- Connects a robot's shoulder housing to the tube of its upper arm.
- Datum: mouth of the housing's socket, z = 0, outward positive.
- Socket: Ø158, 22 mm deep, mouth face out to Ø172; the housing behind it is Ø175. Sixteen countersunk M6 × 20 screws come through its 7 mm wall at z = -11, evenly spaced, the first 11.25° from a notch. The notch takes an Ø8 × 20 dowel at the same height.
- Arm tube: aluminium, Ø110 with a 4 mm wall, its end at z = 12. Drawn tube, so its bore varies by a few tenths.
- A clamp band, 22 mm wide, lies round the tube at z = 74 and can hide what is under it.
- Cables and their plugs pass through: keep Ø60 free.
- Bending moment at the socket: 760 N m.
- It should weigh little, as the arm carries it. 200 a year.

The load comes in on a large circle and leaves on a small one, with everything round, so I turn it from thick 6061-T6 tube.

The socket end is Ø157.88 and 21.5 mm long. If the joint tilts on its rim, the most loaded screw sees 4 × 760 / (3 × 16 × 0.079) = 0.8 kN. Thread and drill point reach about 18 mm inward, so this ring is some 21 mm thick and the holes stay closed. Inside it is hollowed to Ø116 to save weight. The dowel's hole is 0.02 under size for a press fit.

A 3 mm collar seats on the socket's mouth, and a short cone leads down to the tube.

A spigot, Ø101.4 with a 6 mm wall, enters the tube by 70 mm. It leaves a 0.3 mm glue line that absorbs the drawn bore's spread. At 760 N m it sees 19 MPa. Four M4 threads at z = 74 take screws through the tube, under the band. The bore is Ø89.4.

The part in CadQuery (millimetres):

```python
"""Shoulder adapter."""

import cadquery as cq

PITCH = {2.5: 0.45, 3: 0.5, 4: 0.7, 5: 0.8, 6: 1, 8: 1.25, 10: 1.5, 12: 1.75}
PRESS = 0.02
SOCKET_PLAY, LEAD_IN = 0.12, 0.5  # a socket's countersunk screws hold its spigot in the middle
SINK = 0.4


class Joint:
    """The sizes of one joint."""

    def __init__(self, r, socket_d, socket, radial, radial_n, pin, dish_d):
        self.branch_r = r - 1.5
        self.band_r = self.branch_r - 1.5
        self.socket_d = socket_d
        self.socket = socket
        self.radial = radial
        self.radial_n = radial_n
        self.pin = pin
        self.dish_d = dish_d


class End:
    def __init__(self, j, tube, collar, cone, pin):
        self.j = j
        self.tube = tube
        self.collar = collar
        self.cone = cone
        self.pin = pin


LARGE = Joint(r=89, socket_d=158, socket=22, radial=(6, 20), radial_n=16, pin=(8, 20), dish_d=116)
UPPER_TUBE = 110
TUBE_WALL = 4
GLUE_LINE = 0.3  # it takes up the drawn tube's tolerance; a jig holds the adapters in line while it sets
SHOULDER_END = End(j=LARGE, tube=UPPER_TUBE, collar=3, cone=9, pin=74)
PIN_N, PIN_M, SPIGOT_WALL, SPIGOT_PAST = 4, 4, 6, 8  # cross screws under the band clamps


def broken(points):
    """An outline whose corners with a third number are chamfered by so much."""
    out = []
    for k, p in enumerate(points):
        if len(p) == 2:
            out.append(p)
            continue
        here = cq.Vector(p[0], p[1])
        for q in (points[k - 1], points[(k + 1) % len(points)]):
            corner = here + (cq.Vector(q[0], q[1]) - here).normalized() * p[2]
            out.append((corner.x, corner.y))
    return out


def revolved(points):
    """A round piece about z from its (r, z) outline."""
    return cq.Workplane("XZ").polyline(broken(points)).close().revolve(360, (0, 0, 0), (0, 1, 0))


def blind_thread(m, depth):
    """A tapped hole below z = 0, with its run-out and the drill's point."""
    core, bottom = m - PITCH[m], depth + 2.5 * PITCH[m]
    return revolved([(0, 0), (m / 2, 0), (m / 2, -depth), (core / 2, -depth), (core / 2, -bottom), (0, -bottom - 0.18 * core)])


def blind_hole(d, depth):
    return revolved([(0, 0), (d / 2, 0), (d / 2, -depth), (0, -depth - 0.3 * d)])


def around(piece, r, z, angles):
    """Copies of a piece round the z axis that look outward."""
    first = piece.rotate((0, 0, 0), (0, 1, 0), 90).translate((r, 0, z))
    return [first.rotate((0, 0, 0), (0, 0, 1), angle) for angle in angles]


def radial(piece, r, z, count):
    """Evenly spaced, half a step off the x axis."""
    return around(piece, r, z, [(k + 0.5) * 360 / count for k in range(count)])


def socket_wall(j):
    return j.band_r - j.socket_d / 2


def radial_thread(j):
    return round(j.radial[1] - (socket_wall(j) - SINK) + 1.5 * PITCH[j.radial[0]] + 0.5)


def pin_depth(j):
    return round(j.pin[1] - (socket_wall(j) - SINK) + 1.5)


def spigot_holes(j, z):
    """The threads round a spigot, and the dowel's press seat."""
    return (radial(blind_thread(j.radial[0], radial_thread(j)), j.socket_d / 2, z, j.radial_n)
            + around(blind_hole(j.pin[0] - PRESS, pin_depth(j)), j.socket_d / 2, z, [0]))


def tube_seat(end):
    return end.collar + end.cone


def spigot_r(end):
    return end.tube / 2 - TUBE_WALL - GLUE_LINE


def spigot_profile(end):
    """From the collar outward: the cone, the shoulder for the tube, and the spigot that is bonded in it."""
    r, z, tip = spigot_r(end), tube_seat(end), end.pin + SPIGOT_PAST
    return [(end.j.branch_r, end.collar), (end.tube / 2 + 1, z), (r, z), (r, tip, 1), (r - SPIGOT_WALL, tip)]


def adapter_profile(end):
    """An adapter whose collar seats on the mouth of a branch at z = 0."""
    j, bore = end.j, spigot_r(end) - SPIGOT_WALL
    r, low, dish = (j.socket_d - SOCKET_PLAY) / 2, 0.5 - j.socket, j.dish_d / 2
    inside = [(bore, -2), (dish, -2), (dish, low, LEAD_IN)]
    return [(r, low, 1), (r, 0), (j.branch_r, 0), *spigot_profile(end), *inside]


end = SHOULDER_END

j = end.j
adapter = revolved(adapter_profile(end))
for hole in spigot_holes(j, -j.socket / 2):
    adapter = adapter.cut(hole)

cross_hole = cq.Workplane("XY").circle(PIN_M / 2).extrude(-(TUBE_WALL + SPIGOT_WALL + 1))
for hole in radial(cross_hole, end.tube / 2, end.pin, PIN_N):
    adapter = adapter.cut(hole)

result = adapter
```
